The front cover of a pipetting head has an opening that wraps round its left corner. Behind it, green bars show the state of the channels. The opening needs a dark pane that hides the inside and frames the bars.

- Cover: 3 mm wall, outside corner radius 36 mm.
- Opening: 95 mm high. It starts 25° round the corner from the side face and ends on the front, 98 mm from the side face.
- The pane fits from inside, with no visible fixing.
- Bars: eight, each 2.2 mm high, 11.5 mm apart, the lowest centred 7 mm above the opening's lower edge. They run from 27° round the corner to 3 mm past its end on the front, and must show at the pane's face.
- The bars are one curved piece, put in from behind after the pane.
- No load; cleaned with detergent only.
- 150 a year.

The pane curves in one direction only, so it is cut flat by laser from 2 mm dark acrylic and bent hot. Its outside radius is 33 mm, to lie against the inside of the cover.

It overlaps the opening for glue: 6 mm above and below, 2.5 mm at the front end and 15° at the corner end. The joint stays out of sight.

Eight slots, 2.8 mm high, give each bar 0.3 mm above and below. They end 1 mm beyond the bars on the front. At the other end they run out through the pane's edge, behind the cover, so the curved bars have room to slide in at a slant. But the opening starts at 25° and the bars at 27°, so each slot has a gap 1.2 mm wide at the bar's end, and the inside would show through it. So once the bars are in, a strip of black tape 12 mm wide is stuck behind the pane, from its corner edge over the bars' ends: 9.2 mm of the width lies on the pane, and 2.8 mm laps the bars. The gaps then show black, like the dark pane beside them.

Between the slots stand strips 8.7 mm high, joined by the uncut front part, which keeps the pane one piece.

The model, in CadQuery:

```python
"""Window, placed as in the whole machine, z up: the cover's side face is at x = -126, its front at y = 370, the opening's lower edge at z = 484."""

from math import cos, radians, sin
import cadquery as cq

WALL = 3


COVER_X = (-126, -12)
COVER_Y = (370, 470)
COVER_R = 36
WINDOW_X = -28
WINDOW_Z = (484, 579)
COVER_C = (COVER_X[0] + COVER_R, COVER_Y[0] + COVER_R)
BARS_Z = [WINDOW_Z[0] + 7 + 11.5 * i for i in range(8)]


def polar(radius, angle, centre=(0, 0)):
    return centre[0] + radius * cos(radians(angle)), centre[1] + radius * sin(radians(angle))


outer = COVER_R - WALL
inner = outer - 2
end = WINDOW_X + 2.5

window = (
    cq.Workplane("XY", origin=(0, 0, WINDOW_Z[0] - 6))
    .moveTo(*polar(outer, 190, COVER_C))
    .threePointArc(polar(outer, 230, COVER_C), (COVER_C[0], COVER_C[1] - outer))
    .lineTo(end, COVER_C[1] - outer)
    .lineTo(end, COVER_C[1] - inner)
    .lineTo(COVER_C[0], COVER_C[1] - inner)
    .threePointArc(polar(inner, 230, COVER_C), polar(inner, 190, COVER_C))
    .close()
    .extrude(WINDOW_Z[1] - WINDOW_Z[0] + 12)
)

# Open at the corner edge; black tape behind the pane shuts them once the bars are in
slots = (
    cq.Workplane("XY")
    .pushPoints([(COVER_X[0], COVER_Y[0], z) for z in BARS_Z])
    .box(COVER_R + 4, COVER_R, 2 * 1.4, centered=(False, False, True))
)

result = window.cut(slots)
```
